Cables reach the moving head of a laser scanner through a 22 g drag chain, and this part holds the chain's moving end while the head reverses at 10 m/s². Measured in mm from the bridge's top under the head's mirror (x along travel, y across, z up), the head has two M3 threads in its side face at y −32, x 26 and 38, z 19.25; the chain's end piece lies flat under z 67 with 3.4 mm holes at x 27 and 35, y −52; and an encoder cable has to be tied near x −26, y −40, before it drops to the encoder at x −10, y −24.5, z 8. An 11 mm light beam comes in along y 0, z 30 from the negative x side and must never be touched or lit by reflections; the ceiling is at z 82, and 250 a year are wanted.

Two jobs meet here: carrying the chain's end high beside the head, and keeping a loose cable away from the beam. One piece of 1.5 mm 5052 sheet does both, laser-cut with a single bend and anodised black against reflections.

The upright leg is 24 mm wide and screwed to the head's side. The chain's inertia, 0.022 × 10 = 0.2 N, acts along the travel, so it loads the leg edgewise, where the sheet is stiff. The top flange lies at z 67, and the chain's end piece is screwed up against its underside.

A tail 6 mm wide runs from the flange past the mirror to x −35. The encoder cable is tied along it. The tail's end turns through a right angle into a hook, so the tie cannot slip off; the hook's tip stays 18 mm to the side of the beam's edge. The tail starts 2 mm clear of the bend, but its hook reaches back across the bend's line. Punch and die must therefore end in the 49 mm between the leg and the hook; then tail and hook stay flat.

The part in build123d (millimetres):

```python
"""Chain bracket."""

from dataclasses import dataclass
from build123d import *

UP = (0, 0, 1)
DOWN = (0, 0, -1)
FRONT = (0, -1, 0)
BACK = (0, 1, 0)
RIGHT = (1, 0, 0)
BELOW = (Align.CENTER, Align.CENTER, Align.MAX)
CUT = Mode.SUBTRACT
PITCH = {2: 0.4, 3: 0.5, 4: 0.7, 5: 0.8, 8: 1.25, 12: 1}  # metric coarse threads, and the fine thread M12 x 1
CLEAR = {2: 2.4, 3: 3.4, 4: 4.5, 5: 5.5, 8: 9}  # their clearance holes


def grid(xs, ys, z=0):
    return [(x, y, z) for x in xs for y in ys]


def about(middle, half):
    return middle - half, middle + half


def square(pitch, z=0):
    return grid(about(0, pitch / 2), about(0, pitch / 2), z)


def shifted(points, x, y, z):
    return [(p[0] + x, p[1] + y, z) for p in points]


def upright(xs, y, zs):
    return [(x, y, z) for x in xs for z in zs]


def facing(points, way=UP, lift=0):
    return [Plane(p, z_dir=way).offset(lift).location for p in points]


def panel(xs, ys, radius=0, mode=Mode.ADD):
    """A rectangle between the given edges."""
    size = max(xs) - min(xs), max(ys) - min(ys)
    with Locations((sum(xs) / 2, sum(ys) / 2)):
        RectangleRounded(*size, radius, mode=mode) if radius else Rectangle(*size, mode=mode)


@dataclass
class Holes:
    """Like holes: their mouths, diameter and depth, and the way that their face looks."""

    mouths: list
    d: float
    depth: float
    up: tuple = UP
    kind: str = "drill"  # drill, ream, tap, blind ream or blind tap
    sink: float = 0  # countersink's diameter
    bore: tuple = ()  # counterbore's diameter and depth

    def places(self, lift=0):
        """Where screws seat, over a piece of the given thickness."""
        return facing(self.mouths, self.up, lift - (self.bore[1] if self.bore else 0))

    def backs(self):
        """Where screws seat that come from the far side."""
        return facing(self.mouths, -Vector(self.up), self.depth)

    def cut(self):
        with Locations(*facing(self.mouths, self.up)):
            Cylinder(self.d / 2, self.depth, align=BELOW, mode=CUT)
            if self.kind == "blind tap":
                Cylinder((self.d - PITCH[self.d]) / 2, self.depth + 2 * PITCH[self.d], align=BELOW, mode=CUT)
            if self.sink:
                Cone(self.d / 2, self.sink / 2, (self.sink - self.d) / 2, align=BELOW, mode=CUT)
            if self.bore:
                Cylinder(self.bore[0] / 2, self.bore[1], align=BELOW, mode=CUT)


CARRIAGE_H = 16
CARRIAGE_HOLES = (10, 12.5)
SENSOR_SCREWS = (0, 7)
X_CHAIN_Y = -52
CHAIN_MOUTH = 40
CHAIN_SCREWS = (-5, -13)
CHAIN_TAB = 12
HEAD_HALF = 32
HEAD_T = 6.5
HEAD_WALL = 8
HEAD_TOP = 61.5
BELT_Z = 26
CLAMP_X = 14
CLAMP_SCREW = 6
ENCODER_AT = (4, -24.5)
CARRIER_T = 1.5
CARRIER_X = (20, 44)
CARRIER_Z = 67
CARRIER_TIE, TAIL_Y, TAIL_W = (-32, -30), -40, 6  # a tail of the chain's bracket holds the encoder's cable beside the beam, and its hook keeps the tie on
HEAD_Z = CARRIAGE_H + HEAD_T
FOCUS_X = 32
SLIDE_Z = 42
SLIDE_HOLES = 30
FOCUS_SENSOR_AT = (16, 40)
ARM_STOP = (16, 28)
NEMA8_HOLES = 16
HEAD_HOLES = dict(
    carriage=Holes(grid(about(0, CARRIAGE_HOLES[0]), about(0, CARRIAGE_HOLES[1]), HEAD_Z), CLEAR[3], HEAD_T),
    encoder=Holes(grid(about(ENCODER_AT[0], 8), ENCODER_AT[1:], HEAD_Z), CLEAR[3], HEAD_T),
    motor=Holes(shifted(square(NEMA8_HOLES), FOCUS_X, 0, CARRIAGE_H), CLEAR[2], HEAD_T, DOWN, bore=(4.2, 2)),
    stop=Holes([(*ARM_STOP, HEAD_TOP)], 3, 9, kind="blind tap"),
    sensor=Holes(upright(FOCUS_SENSOR_AT[:1], HEAD_HALF, [FOCUS_SENSOR_AT[1] + s for s in SENSOR_SCREWS]), 3, HEAD_WALL, BACK, "tap"),
    slide=Holes([(0, HEAD_HALF, z) for z in about(SLIDE_Z, SLIDE_HOLES / 2)], 2, HEAD_WALL, BACK, "tap"),
    clamp=Holes([(CLAMP_X, HEAD_HALF, z) for z in about(BELT_Z, CLAMP_SCREW)], 3, 5, BACK, "blind tap"),
    carrier=Holes(grid(about(sum(CARRIER_X) / 2, 6), (-HEAD_HALF,), HEAD_Z - HEAD_T / 2), 3, 6, FRONT, "blind tap"),
)
X_CARRIER_HOLES = Holes(grid([CHAIN_MOUTH + s for s in CHAIN_SCREWS], (X_CHAIN_Y,), CARRIER_Z), CLEAR[3], CARRIER_T, DOWN)


def bent(plane, thickness, *points):
    """A sheet's section along its middle line."""
    with BuildSketch(plane) as section:
        with BuildLine():
            FilletPolyline(*points, radius=1.5 * thickness)
        trace(line_width=thickness)
    return section.sketch


y, z = -HEAD_HALF - CARRIER_T / 2, CARRIER_Z + CARRIER_T / 2
with BuildPart() as bracket:
    extrude(bent(Plane.YZ.offset(CARRIER_X[0]), CARRIER_T, (y, CARRIAGE_H - 1), (y, z), (X_CHAIN_Y - CHAIN_TAB, z)), CARRIER_X[1] - CARRIER_X[0], RIGHT)
    with BuildSketch(Plane.XY.offset(CARRIER_Z)):
        panel((CARRIER_TIE[0] - TAIL_W / 2, CARRIER_X[0]), about(TAIL_Y, TAIL_W / 2))
        panel(about(CARRIER_TIE[0], TAIL_W / 2), (TAIL_Y, CARRIER_TIE[1] + TAIL_W))
    extrude(amount=CARRIER_T)
    Holes(HEAD_HOLES["carrier"].mouths, CLEAR[3], CARRIER_T, BACK).cut()
    X_CARRIER_HOLES.cut()

result = bracket.part
```
